A drone's camera cradle swings on a motor at one side and on this pin at the other. The camera's cable runs through the pin.

Datum: inner face of the cradle's ear, measured outward along the tilt axis.
- The ear is 2.5 mm thick, with a 10 mm reamed hole and three M2.5 threads on a 16 mm circle.
- A bearing, bore 8 and 5 wide, starts at 3.5 mm. Its inner ring is 10.6 across and turns with the pin; a spring presses the bearing toward the cradle with 20 N.
- Inside the ear, an electronics box begins 12 mm from the axis.
- The cable's plug is 4 x 4 mm with 1 mm rounded edges and must pass through.
- Radial load is 13 N.

50 a year.

With the plug inside and the bearing outside, there is little metal left between them. The plug measures about 4.8 mm over its rounded corners, so the bore is 5 mm, and an 8 mm journal leaves a 1.5 mm wall. Stainless 303 keeps that wall stiff, turns cleanly and needs no coating on the fits.

The pin is turned in three steps. A 22 mm head, 3.5 mm thick, lies against the ear's inner face and stays 1 mm clear of the electronics box. Three 2.9 mm holes in it take the M2.5 screws. A 10 mm seat centres the pin in the ear and runs on to 3.5 mm, where it makes the bearing's shoulder. At 10 mm it touches only the inner ring. The journal is 0.005 mm over the bearing's bore, a light press fit, so the ring turns with the pin.

CAD program (CadQuery, mm):

```python
"""Idler pin."""

import math
import cadquery as cq

CLEAR = {2: 2.4, 2.5: 2.9, 3: 3.4, 4: 4.5}  # ISO 273 medium
LEAD = 0.4  # lead-in chamfer of seats and journals


def ring(r, count, start=0):
    return [(r * math.cos(a), r * math.sin(a)) for a in (math.radians(start + 360 * k / count) for k in range(count))]


BEARING_688 = (8, 10.6, 16, 5)
JOURNAL_FIT = 0.005
IDLER_X = 82
IDLER_HEAD_D, IDLER_HEAD_T, IDLER_SEAT_D, IDLER_BORE, IDLER_SCREWS = 22, 3.5, 10, 5, ring(8, 3, 90)
CRADLE_X = (-55, 81)
CRADLE_T = 3
EAR_SKIM = 0.5

EAR_FACES = (CRADLE_X[0] + EAR_SKIM, CRADLE_X[1] - CRADLE_T + EAR_SKIM)
IDLER_SHOULDER, IDLER_JOURNAL_R = IDLER_X - EAR_FACES[1], (BEARING_688[0] + JOURNAL_FIT) / 2
IDLER_OUTSIDE = [
    (IDLER_HEAD_D / 2, -IDLER_HEAD_T), (IDLER_HEAD_D / 2, 0), (IDLER_SEAT_D / 2 - 0.02, 0),
    (IDLER_SEAT_D / 2 - 0.02, IDLER_SHOULDER - 0.3), (IDLER_SEAT_D / 2 - 0.32, IDLER_SHOULDER),
    (IDLER_JOURNAL_R, IDLER_SHOULDER), (IDLER_JOURNAL_R, IDLER_SHOULDER + BEARING_688[3] + 0.1),
    (IDLER_JOURNAL_R - LEAD, IDLER_SHOULDER + BEARING_688[3] + 0.5)]

pin = (
    cq.Workplane("XZ")
    .polyline([(IDLER_BORE / 2, -IDLER_HEAD_T), *IDLER_OUTSIDE, (IDLER_BORE / 2, IDLER_OUTSIDE[-1][1])])
    .close()
    .revolve(360, (0, 0, 0), (0, 1, 0))
)
screw_holes = (
    cq.Workplane("XY")
    .pushPoints(IDLER_SCREWS)
    .circle(CLEAR[2.5] / 2)
    .extrude(-IDLER_HEAD_T)
)

result = pin.cut(screw_holes)
```
